- Purpose: stops the hand from sliding off a turning hand grip onto the crank.
- Datum: the grip's crank end, distances outward along its axis. The crank's face lies at −2 mm; its end is 24 mm wide.
- It sits on the grip's plastic core: a knurled seat, 22.08 mm across, from 1.2 to 17 mm. There the core steps up to 25 mm.
- A foam sleeve, 36 mm across, begins at 17 mm.
- It turns with the grip, up to 120 rpm.
- Load: up to 118 N from the hand, toward the crank.
- Bare skin touches it; no sharp edges, and it is wiped with disinfectant.
- Two per trainer, 600 a year.

Weak hands slip, so the guard must stand well clear of the foam and feel smooth. Black acetal does this without a coating, and at 600 a year it is simply turned from rod.

- **Disc:** 76 mm across, 20 mm beyond the foam all round, and 8 mm thick. Even 118 N at one point of its rim bends the root at only about 9 MPa.
- **Place:** the outer face lies at 17 mm, against the foam, so no finger finds a gap. The inner face stays 11 mm from the crank.
- **Sleeve:** 29 mm across and 8 mm long, toward the crank. With it the 22 mm bore grips the knurl over 13.6 mm between its chamfers, more than twice what the disc alone would have.
- **If the press fit slips:** the guard moves 3 mm at most, until the sleeve meets the crank.

The corners of rim, sleeve and bore have 1.2 mm chamfers.

The model, in FreeCAD:

```python
"""Grip guard. z = 0 is the disc's inner face, 9 mm from the grip's crank end; z points outward, away from the crank."""

import FreeCAD as App
import Part
from FreeCAD import Vector

BAR_D = 25
GUARD_D = 76
GUARD_T = 8
GRIP_COLLAR = 9


def stepped(start, *steps):
    """(r, z) points of a stepped skin or bore, from (diameter, up to z) pairs."""
    points = []
    for d, to in steps:
        points += [(d / 2, start), (d / 2, to)]
        start = to
    return points


def turned(outside, inside=None, edge=0.5):
    """The half section of a turned piece, with its square outer corners chamfered."""
    ring = outside + (inside[::-1] if inside else [(0, outside[-1][1]), (0, outside[0][1])])
    points = []
    for before, (r, z), after in zip(ring[-1:] + ring, ring, ring[1:] + ring[:1]):
        a = Vector(before[0] - r, before[1] - z, 0)
        b = Vector(after[0] - r, after[1] - z, 0)
        if r and edge and abs(a.dot(b)) < 1e-9 and a.cross(b).z < 0 and min(a.Length, b.Length) > 2 * edge:
            points += [(r + v.x, z + v.y) for v in (a * (edge / a.Length), b * (edge / b.Length))]
        else:
            points.append((r, z))
    return points


def half_section(points):
    return Part.Face(Part.makePolygon([Vector(r, 0, z) for r, z in points + points[:1]]))


GUARD_SEAT_D = 22
GRIP_GUARD_SECTION = turned(stepped(1 - GRIP_COLLAR, (BAR_D + 4, 0), (GUARD_D, GUARD_T)), stepped(1 - GRIP_COLLAR, (GUARD_SEAT_D, GUARD_T)), edge=1.2)

result = half_section(GRIP_GUARD_SECTION).revolve(Vector(0, 0, 0), Vector(0, 0, 1), 360)
Part.show(result)
```
